The lifting wheel of a desk-top marble machine is built up in layers on a flat wooden key. This layer is its front bearing.

- It turns in an 11.4 mm hole in a 3 mm wooden plate, and overlaps the plate by 2.5 mm of its thickness.
- The key is 8 mm wide and 3 ± 0.2 mm thick, centred on the axis. The layer must be fast on it.
- Behind it lies the wheel's first disc, which takes the end thrust.
- Radial load is up to about 60 N when a ball jams at the top of the wheel and stalls the drive, and well under 1 N in normal running, at 7 rpm in short pulses.
- No lubricant, dry room.
- Quantity: 3,000 a year.

Speed and load are low enough for wood to run dry in wood. At stall the gear teeth push the wheel with 42 N, half of it on this bearing, and the jammed ball with 55 N, three quarters of it here; the two pushes lie 40° apart and add up to about 60 N. Even then the pressure is 60 / (11.1 × 2.5) = 2.2 MPa, and MDF bears some 10 MPa along its sheet. The hub is therefore a plain ring, laser-cut from 3 mm MDF, 11.1 mm across for 0.3 mm of play in the hole.

The key's thickness varies and its width doesn't, so the slot grips by its length: 7.92 mm for the 8 mm key. It is 3.2 mm wide to take the thickest key, and four crush ribs narrow it to 2.8 mm to centre the thinnest. Glue fills the space between the ribs.

The thinnest wall is at the slot's corners: 5.55 − √(3.96² + 1.6²) = 1.3 mm. The key stays in the slot and backs it.

The model, in OpenSCAD:

```openscad
// Front hub.

$fn = 96;

T = 3;  // every wooden piece
SCATTER = 0.2;  // MDF to EN 622-1 is that much thicker or thinner
GRIP = 0.08;  // a slot is this much shorter than the key that is pressed into it
// a slot takes the thickest sheet, and crush ribs on its sides centre the thinnest
RIB_R = 1.5;
RIB_INSET = 1.1;
RUN = 0.3;  // play of a journal in its hole
FRONT_BEARING_D = 11.4;
KEY_STEPS = [8, 6, 4];  // width of the wheel key in the front, toothed and rear disc

diameter = FRONT_BEARING_D - RUN;
key_width = KEY_STEPS[0];

// The slot for a flat key or tab of that width: tight at its ends, with crush ribs and room for glue along its sides.
module key_slot(width, grip = GRIP) {
    rib_xs = width > 4 * RIB_INSET ? [RIB_INSET - width / 2, width / 2 - RIB_INSET] : [0];
    difference() {
        square([width - grip, T + SCATTER], center = true);
        for (x = rib_xs, side = [1, -1])
            translate([x, side * ((T - SCATTER) / 2 + RIB_R)])
                circle(r = RIB_R);
    }
}

linear_extrude(height = T)
    difference() {
        circle(d = diameter);
        key_slot(key_width);
    }
```
